Every four years or so the customer renews the oil felts of his vacuum pump, from below, while it stays on its chamber. Design the cover that holds these felts and seals the oil well.

Heights are from the pump's floor, and nothing may hang below it. The aluminium base has a recess 74.4 mm across up to height 4.5, then a well 50 mm across, whose mouth tapers from 51 mm up to height 6. In the recess's face are four M3 holes on a 62 mm circle. A fixed plate covers the well at height 18, but for a 15 mm hole in its middle, through which the rotor's spinning nut reaches down to height 8.

The felts and their wick form a stack 40.5 mm across and 14 mm high, soaked in oil. They must sit tight, come out with the cover, and be pressed 0.5 mm against the plate.

Inside is vacuum, so air pushes the cover up with 196 N (0.1 N/mm² × 1,963 mm²). After years its seal may stick, and there is no edge to pull on. We make 1,500 pumps a year.

Felts and seal should leave together, so the cover is a cup on a flange, turned in one piece from aluminium 6061-T6.

The cup's bore is 40 mm, which grips the 40.5 mm felts. Its floor lies at height 4.5, so the 14 mm stack meets the plate with 0.5 mm of squeeze, and the nut turns 3.5 mm above the floor. The rim ends at 17.5, just short of the plate.

A groove round the cup takes a 47 × 2 O-ring. It seals on the well's wall, squeezed to 1.5 mm, or 25%, whatever the screws do. It sits above height 9, past the tapered mouth that eases it in. The wall behind the groove is still 3.5 mm.

The flange is 74 mm across and 4 mm thick, so its underside stays 0.5 mm above the floor. Four countersunk M3 screws keep it flush.

Two M4 jacking holes lie between the screws. Screws turned into them push on the base's face and drive the cover out against a stuck seal.

The model, in build123d:

```python
"""Bottom cover; z = 0 is the flange's upper face, at height 4.5 from the pump's floor."""

import math
from build123d import *

CLEARANCE = {2.5: 2.9, 3: 3.4, 4: 4.5, 6: 6.6}
WELL_D = 50
COVER_D = 74
COVER_T = 4
COVER_CIRCLE = 62
CUP_BORE = 40
CUP_H = 13
COVER_SEAL_Z = 5
JACK_THREAD = 4  # two screws in these holes push the cover out
FLIP = Rot(180, 0, 0)


def polar(radius, angle):
    return radius * math.cos(math.radians(angle)), radius * math.sin(math.radians(angle))


def section(*points):
    """Half the section of a round piece: (r, z), (r, z, chamfer) or (r, z, -fillet)."""
    with BuildSketch() as half:
        Polygon(*[p[:2] for p in points], align=None)
        for r, z, size in (p for p in points if len(p) > 2):
            (chamfer if size > 0 else fillet)(half.vertices().sort_by_distance((r, z, 0))[0], abs(size))
    return Plane.XZ * half.face()


COVER_SPOTS = [polar(COVER_CIRCLE / 2, 45 + 90 * i) for i in range(4)]
JACK_SPOTS = [polar(COVER_CIRCLE / 2, 180 * i) for i in range(2)]


def countersunk(size):
    """The seat of an ISO 10642 screw, down from z = 0."""
    rim, hole = 1.12 * size, CLEARANCE[size] / 2
    return revolve(section((0, 0), (0, -20), (hole, -20), (hole, hole - rim), (rim, 0)), Axis.Z, mode=Mode.PRIVATE)


cup = WELL_D / 2 - 0.05
with BuildPart() as cover:
    revolve(section((0, -COVER_T), (COVER_D / 2, -COVER_T, 0.5), (COVER_D / 2, 0, 0.5), (cup, 0), (cup, COVER_SEAL_Z), (cup - 1.45, COVER_SEAL_Z), (cup - 1.45, COVER_SEAL_Z + 2.65),
                    (cup, COVER_SEAL_Z + 2.65), (cup, CUP_H, 0.8), (CUP_BORE / 2, CUP_H, 0.5), (CUP_BORE / 2, 0), (0, 0)), Axis.Z)
    with Locations(*[Pos(*spot, -COVER_T) * FLIP for spot in COVER_SPOTS]):
        add(countersunk(3), mode=Mode.SUBTRACT)
    with Locations(*JACK_SPOTS):
        Hole(JACK_THREAD / 2, COVER_T)

result = cover.part
```
